Between a robot's forearm and its hand, one small piece holds the two actuators that pitch and roll the wrist. Their axes cross at right angles, 49 mm apart: pitch runs sideways, and roll runs fore and aft below it. Each actuator has a case of 42 mm diameter, 47 mm long, with four M2.5 threads on 35 mm in one face, and a 24 mm output flange at each end, 56 mm over both. The forearm's fork holds the pitch flanges and the hand's fork the roll flanges, so the forks' arms pass 28 mm from the middle, through ±90° about each axis. Each actuator peaks at 18 N m. The same piece should serve left and right, 800 a year in all.

Each fork swings past the other actuator, so the body has to stay slim all round both axes. I shape it as two crossed drums of 47 mm, milled from a 6061 block on four sides. A drum's skin is 23.5 mm from its axis, and the other fork's arm passes at 28 mm, which leaves 4.5 mm.

Each drum is 52 mm long, so 2 mm remains between its end and the fork's arm on either side. Only the actuator's flanges reach the arms.

The actuators slide in from the open end of a 42.1 mm bore, against a 2.5 mm end plate with a 26 mm opening for the output. Four M2.5 button screws hold each one. Their heads stand 1.5 mm off the end plate, which leaves 0.5 mm to the fork's arm; cap heads, 2.5 mm high, would strike it. At 18 N m they see 18 / 0.0175 / 4 = 257 N apiece. The bore leaves a wall of about 2.5 mm. Between the two bores 6.9 mm of metal is left, and 4.2 mm radii blend the drums.

The part in FreeCAD (millimetres):

```python
"""Wrist body. Two crossed drums, each with a pocket for its actuator."""

import math
import FreeCAD as App
import Part
from FreeCAD import Vector

WRIST = 49
CLEAR = {2.5: 2.9, 3: 3.4, 4: 4.5, 5: 5.5, 6: 6.6}  # ISO 273 medium
BOND = 0.05
REAR_ANGLES = (45, 135, 225, 315)
SERVO_D = 42
SERVO_HALF = 28
SERVO_PROUD = 4.5
SERVO_FLANGE = 24
SERVO_MOUNT = 35
SERVO_LIP = 2.5
WRIST_D = 47
X, Y, Z = Vector(1, 0, 0), Vector(0, 1, 0), Vector(0, 0, 1)


def facing(point, normal):
    """A frame at the point, with its z along the normal."""
    return App.Placement(point, App.Rotation(Z, normal))


def polar(radius, angle):
    return radius * math.cos(math.radians(angle)), radius * math.sin(math.radians(angle))


def pedestal(radius, half, foot, base, blend):
    """A circle about the origin over a plinth from foot down to base, joined to it by a blend on each side."""
    cy = foot + blend
    cx = math.sqrt((radius + blend) ** 2 - cy ** 2)
    u, v = (c * radius / (radius + blend) for c in (cx, cy))
    edges = [
        Part.Arc(Vector(-cx, foot), Vector(blend - cx, cy), Vector(-u, v)).toShape(),
        Part.Arc(Vector(-u, v), Vector(0, radius), Vector(u, v)).toShape(),
        Part.Arc(Vector(u, v), Vector(cx - blend, cy), Vector(cx, foot)).toShape(),
    ]
    plinth = [(cx, foot), (half, foot), (half, base), (-half, base), (-half, foot), (-cx, foot)]
    edges += Part.makePolygon([Vector(x, y) for x, y in plinth]).Edges
    return Part.Face(Part.Wire(edges))


def seat_servo(body, at, depth):
    face = SERVO_HALF - SERVO_PROUD
    tools = [
        Part.makeCylinder(SERVO_D / 2 + BOND, depth, Vector(0, 0, face - depth)),
        Part.makeCylinder(SERVO_FLANGE / 2 + 1, face + SERVO_LIP + 1),
    ]
    for angle in REAR_ANGLES:
        x, y = polar(SERVO_MOUNT / 2, angle)
        tools.append(Part.makeCylinder(CLEAR[2.5] / 2, SERVO_LIP + 0.02, Vector(x, y, face - 0.01)))
    for tool in tools:
        body = body.cut(tool.transformed(at.toMatrix()))
    return body


WRIST_PITCH = facing(Vector(0, 0, 0), -X)
WRIST_ROLL = facing(Vector(0, 0, -WRIST), Y)

half = SERVO_HALF - SERVO_PROUD + SERVO_LIP

# Upper drum along x, its plinth below
side = pedestal(WRIST_D / 2, half, WRIST_D / 2 - WRIST, -WRIST - WRIST_D, 4.2)
side.Placement = App.Placement(Vector(-half, 0, 0), App.Rotation(Vector(1, 1, 1), 120))
upper = side.extrude(X * (2 * half))

# Lower drum along y, its plinth above
front = pedestal(WRIST_D / 2, half + 1, WRIST_D / 2 - WRIST, -WRIST - WRIST_D, 4.2)
front.Placement = App.Placement(Vector(0, -half - 1, -WRIST), App.Rotation(X, -90))
lower = front.extrude(Y * (2 * half + 2))

wrist = upper.common(lower).removeSplitter()
wrist = seat_servo(wrist, WRIST_PITCH, 60)
wrist = seat_servo(wrist, WRIST_ROLL, 60)

result = wrist.removeSplitter()
Part.show(result)
```
